- A pair of these, one each side, carries a robot's hand servo from its wrist pitch joint; 100 a year, one part for both sides.
- Datum: pitch axis at (0, 0), x toward the hand.
- Pitch joint: on one side a driven horn, on the other an idler. Each is 26 mm across, with eight M2.5 threads on a 22 circle and a boss up to 10 across standing proud. The driven side must slide on along x.
- Hand servo: M2.5 holes at x 43 and 55, y 4 and 28, set inward behind a spacer.
- A cable is tied to the plate near (25, 12).
- The hand turns beyond x = 70.
- Worst load: 10.6 Nm from the horn at stall, through one plate. Holding the payload takes 1.8 Nm.

Everything lies in one plane, so the part is a flat laser-cut blank of 2.66 mm 5052 sheet, tumbled and anodised. All its holes go straight through, so one part serves both sides.

A flared notch opens toward -x, so the plate slides past the horn's boss. That costs the threads behind it, and five of the eight stay in use. These five lie round one half of the circle, so their centre is 5.3 mm off the axis and they share the load unevenly. At stall the two at x = 0 carry the most, 10,600 × 12.2 / 464 = 279 N each: 12.2 mm is their distance from that centre, and 464 mm² the sum of all five distances squared. Over an M2.5 screw's 3.39 mm² that is 82 MPa, which steel bears easily.

From a 29 mm wide root the plate rises to a head that covers the four servo holes and ends at x = 59.5, clear of the turning hand. A 10 × 7 mm hole at (25, 3) lets a cable tie loop round the edge.

The section through that hole is about 28 mm high. Full stall torque stresses it to roughly 10,600 / 335 = 32 MPa, and 5052-H32 yields near 190. Thinner sheet would carry this load, but the plates must also keep the hand from swaying sideways.

The model, in build123d:

```python
"""Wrist plate."""

import math
from collections import namedtuple
from build123d import *

CUT = Mode.SUBTRACT
WRIST_LENGTH = 70
WRIST_SHEET = 2.66
PLAY = 0.15
CLEAR = {2: 2.3, 2.5: 2.8, 3: 3.4, 3.5: 3.9, 4: 4.5, 5: 5.5}
Servo = namedtuple("Servo", "width nose tail depth seams horn_d horn_h hub_d circle horn_screw holes_x holes_z socket")
LARGE = Servo(33.5, 13.75, 44.75, 44, (-9, -35), 26, 2.6, 10, 22, 2.5, (-6, -38), (-14, -30), (-19, -39.5))
SMALL = Servo(28.5, 11.25, 35.25, 34, (-8, -27.5), 20.5, 2, 8, 16, 2, (-4, -28), (-13, -25), (-16, -30.5))
FORK_W = 29
CHEEK_END, CHEEK_ANGLES = -3.5, (-90, -45, 0, 45, 90)
WRIST_FACE = WRIST_LENGTH - SMALL.horn_h
WRIST_HOLES = [(WRIST_FACE + z, -x) for z in SMALL.holes_z for x in SMALL.holes_x]
WRIST_PLATE_NECK, WRIST_PLATE_ARC, WRIST_PLATE_HEAD = 12, 30, [(47, -3), (59.5, -1), (59.5, 32.5), (39, 32.5)]


def circle(d, angles):
    return [(d / 2 * math.cos(math.radians(a)), d / 2 * math.sin(math.radians(a))) for a in angles]


def outline(points, radius=0):
    """A polygon in XY, with rounded corners if a radius is given."""
    area = sum(a[0] * b[1] - b[0] * a[1] for a, b in zip(points, [*points[1:], points[0]]))
    with BuildSketch() as sketch:
        Polygon(*(points if area > 0 else points[::-1]), align=None)
        if radius:
            fillet(sketch.vertices(), radius)
    return sketch.sketch


def about_x(half):
    return [*half, *[(x, -y) for x, y in reversed(half)]]


CHEEK_HOLES = circle(LARGE.circle, CHEEK_ANGLES)


def horn_notch():
    """A flared notch by which a cheek slides onto a large horn's boss."""
    r = LARGE.hub_d / 2 + PLAY
    with BuildSketch() as sketch:
        Circle(r)
        add(outline(about_x([(0, r), (CHEEK_END - 1, r + 2)])))
    return sketch.sketch


def wrist_plate_outline():
    half = FORK_W / 2
    with BuildSketch() as sketch:
        with BuildLine():
            Polyline((WRIST_PLATE_NECK, half), (CHEEK_END, half), (CHEEK_END, -half), (WRIST_PLATE_NECK, -half), *WRIST_PLATE_HEAD)
            RadiusArc(WRIST_PLATE_HEAD[-1], (WRIST_PLATE_NECK, half), WRIST_PLATE_ARC)
        make_face()
        fillet([v for v in sketch.vertices() if abs(v.X - WRIST_PLATE_NECK) > 1], 3)
        add(horn_notch(), mode=CUT)
        with Locations((25, 3)):
            RectangleRounded(10, 7, 1.5, mode=CUT)
        with Locations(*CHEEK_HOLES, *WRIST_HOLES):
            Circle(CLEAR[2.5] / 2, mode=CUT)
    return sketch.sketch


with BuildPart() as plate:
    extrude(wrist_plate_outline(), WRIST_SHEET / 2, both=True)

result = plate.part
```
